- Sits at each end of a magnet rotor and takes the putty that balances it.
- Shaft: knurled, 15.08 mm; the plate must hold by itself.
- Rotor core: 23 mm across, flat-ended, lies against the plate. Ten magnets stand round it, from radius 11.5 to 14.5, their ends flush with the core.
- It must not lead flux from one magnet to the next.
- Fixed insulation stands at radius 14.7 just behind the core.
- Speed up to 5000 r/min. The putty must not be thrown off.
- 200,000 a year.

Steel here would short the magnets' ends, so the plate is brass C260, which is non-magnetic and stamps cleanly. It is pierced and blanked from 2 mm strip, then tumbled.

The 15 mm bore presses onto the 15.08 mm knurl. The outside is 28 mm: it backs most of each magnet's end and stays 0.7 mm inside the fixed insulation.

Five curved slots, 2.5 mm wide, lie on a 21.5 mm circle, with 3.1 mm of brass between their ends. Putty sits inside a slot, with metal outside it to hold it at speed, and the core and the magnets' ends close nearly all of the back. Each slot takes 24.6 x 2 = 49 mm³. The circle leaves 2 mm of brass both toward the bore and toward the rim, no less than the sheet's thickness, so the rim doesn't bulge in the die. The slots are wider than the sheet is thick, which spares the punches.

The rotor's balance sets their size. Core and magnets weigh about 170 g: only 0.02 mm off centre, they are out by 3.4 g mm, of which balance grade G 2.5 lets the whole rotor of about 350 g keep 1.7 at 5000 r/min. The other 1.7 g mm is for the putty to correct. At 2 mg/mm³ a slot takes 98 mg, centred 10.4 mm from the axis. Two neighbouring slots, filled, correct 98 x 10.4 x 1.62 = 1650 mg mm, so both plates 3.3 g mm, about twice the need. Ten round holes of 2 mm on the same circle would be simpler to pierce, but a hole takes only 12.6 mg, and the five of one side correct 12.6 x 10.75 x 3.24 = 440 mg mm: 0.88 g mm for both plates, half the need.

The model, in FreeCAD:

```python
"""Balance plate."""

import math

import FreeCAD as App
import Part
from FreeCAD import Vector

PLATE_D = 28
PLATE_T = 2
PLATE_SLOTS = (5, 2.5, 21.5, 42)  # count, width, circle, and degrees between the centres of a slot's round ends; for balancing putty
CORE_SEAT_D = 15  # the plate's plain bore; the shaft's knurl is 0.08 larger


def make_ring(outside, inside, length):
    return Part.makeCylinder(outside / 2, length).cut(Part.makeCylinder(inside / 2, length))


def make_slot(width, circle, sweep_angle, length):
    """An arc slot about the origin, its middle on +x."""
    half = math.radians(sweep_angle / 2)
    c, s = math.cos(half), math.sin(half)
    mid, r = circle / 2, width / 2
    outer, inner = mid + r, mid - r
    arcs = [
        Part.Arc(Vector(outer * c, -outer * s, 0), Vector(outer, 0, 0), Vector(outer * c, outer * s, 0)),
        Part.Arc(Vector(outer * c, outer * s, 0), Vector(mid * c - r * s, mid * s + r * c, 0), Vector(inner * c, inner * s, 0)),
        Part.Arc(Vector(inner * c, inner * s, 0), Vector(inner, 0, 0), Vector(inner * c, -inner * s, 0)),
        Part.Arc(Vector(inner * c, -inner * s, 0), Vector(mid * c - r * s, -mid * s - r * c, 0), Vector(outer * c, -outer * s, 0)),
    ]
    return Part.Face(Part.Wire([arc.toShape() for arc in arcs])).extrude(Vector(0, 0, length))


count, width, circle, sweep_angle = PLATE_SLOTS
plate = make_ring(PLATE_D, CORE_SEAT_D, PLATE_T)
slot = make_slot(width, circle, sweep_angle, PLATE_T)
for k in range(count):
    plate = plate.cut(slot.rotated(Vector(0, 0, 0), Vector(0, 0, 1), 360 * k / count))

result = plate
Part.show(result)
```
